Between the cheeks of a robot's shoulder, the top of a motor lies open. We need a lid for it, which the upper arm must clear when it leans back. Datum: the base axis and the milled ledge behind the motor; points as (forward, up), in mm.

- Gap between the cast ribs on both sides: 72 wide.
- Rear ledge: the round top of a column, 53 in radius, with M3 threads at −46, 10 to each side. A front ledge at the same level starts at 64.
- Motor: its flat upper side lies along the line from (5, 23) to (60, −2). Its wires pass at (−18, 0).
- Upper arm, leaning fully back: its underside is a round of 21 radius about (17, 59), then a flat down to a round of 61 radius about (100, 62).

The lid carries no load, but must be earthed and come off without moving the motor. It is visible and painted white. 800 a year.

The lid has to thread between a motor corner and a swinging arm, so its height is the whole problem. Bent sheet does it in one piece: DC01, 1.2 mm thick, laser cut, with two bends of 1.5 mm inner radius.

From a flat foot on the rear ledge it rises at 42° to a ridge about 32.5 mm high, just behind the motor's top corner. It then falls at 25° to the front. The arm clears the ridge by about 10 mm and the front end by about 8 mm, and the motor has about 5.5 mm under the slope.

The lid is 71.2 mm wide, 0.4 mm clear of each rib. The rear corners are cropped to follow the column's round edge. The front end lies over the front ledge, 0.5 mm above it, so two screws at the rear are enough.

Toothed washers under those screws bite through the paint and earth the lid. With them out, it lifts and slides away.

The model, in CadQuery:

```python
"""Shoulder saddle: x forward from the base axis, z up; the milled ledge lies at z = 258."""

import math
import cadquery as cq

CLEAR = {3: 3.4, 4: 4.5, 5: 5.5, 6: 6.6, 8: 9}
SADDLE_Z = 258
SADDLE_HALF = 36
SADDLE_FOOT, SADDLE_KNEE, SADDLE_RISE, SADDLE_FALL, SADDLE_PEAK, SADDLE_TOE = -52, -37, 42, 25, 291, 69
SADDLE_SCREWS = [(-46, -10), (-46, 10)]
SADDLE_T = 1.2
SADDLE_BEND = 1.5
SADDLE_WIDTH, SADDLE_HEEL, SADDLE_CROP = SADDLE_HALF - 0.4, 15, -41

rise, fall = math.radians(SADDLE_RISE), math.radians(SADDLE_FALL)

# The sharp corners of the top face, from the knee of the saddle to its toe
top = SADDLE_Z + SADDLE_T
knee = (SADDLE_KNEE + SADDLE_T / math.tan(rise), top)
peak = (SADDLE_KNEE + (SADDLE_PEAK - SADDLE_Z) / math.tan(rise), SADDLE_PEAK)
toe = (SADDLE_TOE - 2, SADDLE_PEAK - (SADDLE_TOE - 2 - peak[0]) * math.tan(fall))

# The same corners on the underside, one sheet thickness below
under_knee = (knee[0] + SADDLE_T * math.tan(rise / 2), SADDLE_Z)
mitre, tilt = SADDLE_T / math.cos((rise + fall) / 2), (rise - fall) / 2
under_peak = (peak[0] + mitre * math.sin(tilt), peak[1] - mitre * math.cos(tilt))
under_toe = (toe[0] - SADDLE_T * math.sin(fall), toe[1] - SADDLE_T * math.cos(fall))


def bend(corner):
    """Selects the edge across the sheet at a corner of the profile."""
    return cq.selectors.NearestToPointSelector((corner[0], 0, corner[1]))


sheet = (
    cq.Workplane("XZ")
    .polyline([(SADDLE_FOOT, SADDLE_Z), under_knee, under_peak, under_toe, toe, peak, knee, (SADDLE_FOOT, top)])
    .close()
    .extrude(SADDLE_HALF, both=True)
    .edges("|Y").edges(bend(knee) + bend(under_peak)).fillet(SADDLE_BEND)
    .edges("|Y").edges(bend(under_knee) + bend(peak)).fillet(SADDLE_BEND + SADDLE_T)
)

# The plan of the saddle, narrowed towards the heel
plan = (
    cq.Workplane("XY", origin=(0, 0, SADDLE_Z - 1))
    .polyline([
        (SADDLE_FOOT, SADDLE_HEEL), (SADDLE_FOOT, -SADDLE_HEEL), (SADDLE_CROP, -SADDLE_WIDTH),
        (100, -SADDLE_WIDTH), (100, SADDLE_WIDTH), (SADDLE_CROP, SADDLE_WIDTH),
    ])
    .close()
    .extrude(SADDLE_PEAK - SADDLE_Z + 2)
)

screws = (
    cq.Workplane("XY", origin=(0, 0, SADDLE_Z - 1))
    .pushPoints(SADDLE_SCREWS)
    .circle(CLEAR[3] / 2)
    .extrude(SADDLE_T + 2)
)

result = sheet.intersect(plan).cut(screws)
```
